Inside a power module, mains filter parts sit under a 48 V transformer and its neighbouring heat sink. We need one part that insulates the two sides and steers the cooling air.

Datum: the filter board's face, its middle line, and the line across it through the centres of two filter chokes. The chokes are 30 mm across and 20 mm tall, 20 mm to one side of the middle and 26 mm to the other. The case's walls are 62 mm either side.

The heat sink's nearest edge is 23 mm above the board. The transformer, a little higher, spans 17 mm ahead to 33 mm behind the chokes' line. Air arrives from ahead, and most of it must go over the filter into the heat sink. Each choke loses 3 W and needs some air as well.

The safety standard asks for at least 0.4 mm in a single insulating layer, flame-retardant. 50,000 a year.

One folded film can be both roof and baffle. I use 0.5 mm PC V0, above the 0.4 mm minimum, cut on a steel-rule die and folded hot round a 1 mm inside radius.

The roof rests on the chokes at 20 mm and is glued to them, so it needs no other support. Its top is at 20.5 mm, which leaves 2.5 mm to the heat sink. It runs from 18.5 mm ahead to 33.5 mm behind the chokes' line and so covers the transformer's whole length. At 121 mm wide it stops 1.5 mm short of each case wall.

The front edge folds down into a wall that ends 2 mm above the board. This wall closes most of the space under the roof and sends the air over it, toward the heat sink.

Two windows, 14 × 10 mm, face the chokes and give each its own stream. They are centred 10.5 mm above the board, at about the chokes' mid-height.

The model, in FreeCAD:

```python
"""Air guide. A folded film that roofs the mains filter: it insulates the filter from the transformer and the output heat sink,
and its wall turns the air into that sink's fins. A window feeds each filter choke.
Drawn upside down: the roof's top lies on z = 0, 20.5 above the board when fitted, and the wall rises from it. x runs to the rear
from the wall's front face, 18.5 ahead of the chokes' line; y = 0 is the board's middle line. In PARTS, u runs to the rear from the
module's front and v across from the middle line; v changes sign here because the part is turned over about x."""

import math

import FreeCAD as App
import Part
from FreeCAD import Vector

DUCT_L = 52
DUCT_W = 121
DUCT_H = 20
DUCT_T = 0.5
DUCT_R = 1
DUCT_WALL = 18.5
DUCT_WINDOW = (14, 10)

PARTS = {                                                     # reference: piece, u, v, angle
    "Input board": {
        "L1": ("Filter choke", 201, -20, 0), "L2": ("Filter choke", 201, 26, -90)},
}
DUCT_WINDOWS = [(-PARTS["Input board"][ref][2], DUCT_H / 2) for ref in ("L1", "L2")]


def point(x, z):
    return Vector(x, -DUCT_W / 2, z)


bend = DUCT_R + DUCT_T
outer = bend - bend * math.sqrt(0.5)
inner = bend - DUCT_R * math.sqrt(0.5)
profile = Part.Wire([
    Part.LineSegment(point(0, DUCT_WALL), point(0, bend)).toShape(),
    Part.Arc(point(0, bend), point(outer, outer), point(bend, 0)).toShape(),
    Part.LineSegment(point(bend, 0), point(DUCT_L, 0)).toShape(),
    Part.LineSegment(point(DUCT_L, 0), point(DUCT_L, DUCT_T)).toShape(),
    Part.LineSegment(point(DUCT_L, DUCT_T), point(bend, DUCT_T)).toShape(),
    Part.Arc(point(bend, DUCT_T), point(inner, inner), point(DUCT_T, bend)).toShape(),
    Part.LineSegment(point(DUCT_T, bend), point(DUCT_T, DUCT_WALL)).toShape(),
    Part.LineSegment(point(DUCT_T, DUCT_WALL), point(0, DUCT_WALL)).toShape(),
])
guide = Part.Face(profile).extrude(Vector(0, DUCT_W, 0))

width, height = DUCT_WINDOW
result = guide
for y, z in DUCT_WINDOWS:
    window = Part.makeBox(DUCT_T, width, height, Vector(0, y - width / 2, z - height / 2))
    corners = [e for e in window.Edges if abs(e.tangentAt(e.FirstParameter).x) > 0.9]
    result = result.cut(window.makeFillet(1, corners))

Part.show(result)
```
